Front face of a lab shaker's control panel: it covers four keys, frames the display and keeps liquid out. Positions are measured up the slope from the panel's foot, and sideways from its middle.

- The flat panel runs from 0 to 44 mm up, about 71 mm wide at the foot, 77 mm at 4 mm up and 54 mm at the top. Beside it the housing curves away.
- Four switch stems, 3.5 mm across, stand 0.2 mm proud of the panel, 7.5 mm up and 14.2 mm apart. They travel 0.25 mm and click at 1.6 N.
- Each stem stands in an 11 × 9 mm slot centred 7.8 mm up.
- Display opening: 44.5 × 17.5 mm, centred 25 mm up. A clear pane, 47.5 × 20.5 mm, closes it, set in a recess flush with the panel's face.
- Keys must be found by touch with gloves on and pressed with 6 N at most.
- Wiped with 70% ethanol; 3,000 a year.

One continuous film over all four keys leaves no gap for liquid. I use polycarbonate, 0.254 mm thick: thin enough to flex over a switch and easy to form warm.

Each key is a dome 8 mm across and 0.3 mm high, which a gloved finger can feel. The stem stands 0.2 mm into it, so it does not press on the film at rest. The film spans the slot freely and is glued around it. Between slots 3.2 mm of glued land remains, and 2.5 mm below them, which keeps wet out of the keys. The key force should be about 4 N, to be measured.

The domes are formed first. Window and outline are then routed, so both are cut true to the domes. The outline's sides run from 79 mm apart at the foot to 53 mm at the top, with 9 mm upper corners and 5 mm lower ones, which leave it 75.5 mm at its widest. It lies just inside the flat all round. Sharp lower corners would overhang below 4 mm up, by up to 3 mm a side and about 0.25 mm off the housing, where they could lift and let wet under; rounded, they stay about 1 mm inside. The window matches the display opening, and the pane is glued behind its edge.

The model, in build123d:

```python
"""Overlay."""

from functools import cache
from build123d import *

UP = (Align.CENTER, Align.CENTER, Align.MIN)
OVERLAY_FOOT, OVERLAY_TOP, OVERLAY_W, OVERLAY_TOP_W, OVERLAY_R = 0.8, 43.5, 79, 53, 9
OVERLAY_FOOT_R = 5  # sharp lower corners would overhang the panel's flat
OVERLAY_SAG, OVERLAY_SAG_R = 2, 200  # its top edge dips in the middle
FILM, EMBOSS, KEY_D, KEY_PITCH, KEY_Y = 0.254, 0.3, 8, 14.2, 7.5  # 10 mil film
KEYS = [((i - 1.5) * KEY_PITCH, KEY_Y) for i in range(4)]
WINDOW_W, WINDOW_H, WINDOW_R, WINDOW_Y = 44.5, 17.5, 1.5, 25


@cache
def overlay_outline(margin=0):
    with BuildSketch() as outline:
        foot, top, high = OVERLAY_W / 2 + margin, OVERLAY_TOP_W / 2 + margin, OVERLAY_TOP + margin
        Polygon((-foot, OVERLAY_FOOT), (foot, OVERLAY_FOOT), (top, high), (0, high - OVERLAY_SAG), (-top, high), align=None)
        fillet(outline.vertices().sort_by(Axis.X)[2], OVERLAY_SAG_R)
        fillet(outline.vertices().group_by(Axis.Y)[-1], OVERLAY_R + margin)
        fillet(outline.vertices().group_by(Axis.Y)[0], OVERLAY_FOOT_R + margin)
    return outline.sketch


def embossed(level, depth, outline):
    """A slab whose top face carries the four key domes."""
    with BuildPart() as slab:
        with BuildSketch(Plane.XY.offset(level)):
            add(outline)
        extrude(amount=-depth)
        with Locations(*[(x, y, level) for x, y in KEYS]):
            Cone(KEY_D / 2, KEY_D / 4, EMBOSS, align=UP)
    return slab.part


with BuildPart() as overlay:
    add(embossed(FILM, FILM, overlay_outline()))
    add(embossed(0, FILM, overlay_outline()), mode=Mode.SUBTRACT)
    with BuildSketch(), Locations((0, WINDOW_Y)):
        RectangleRounded(WINDOW_W, WINDOW_H, WINDOW_R)
    extrude(amount=FILM, mode=Mode.SUBTRACT)

result = overlay.part
```
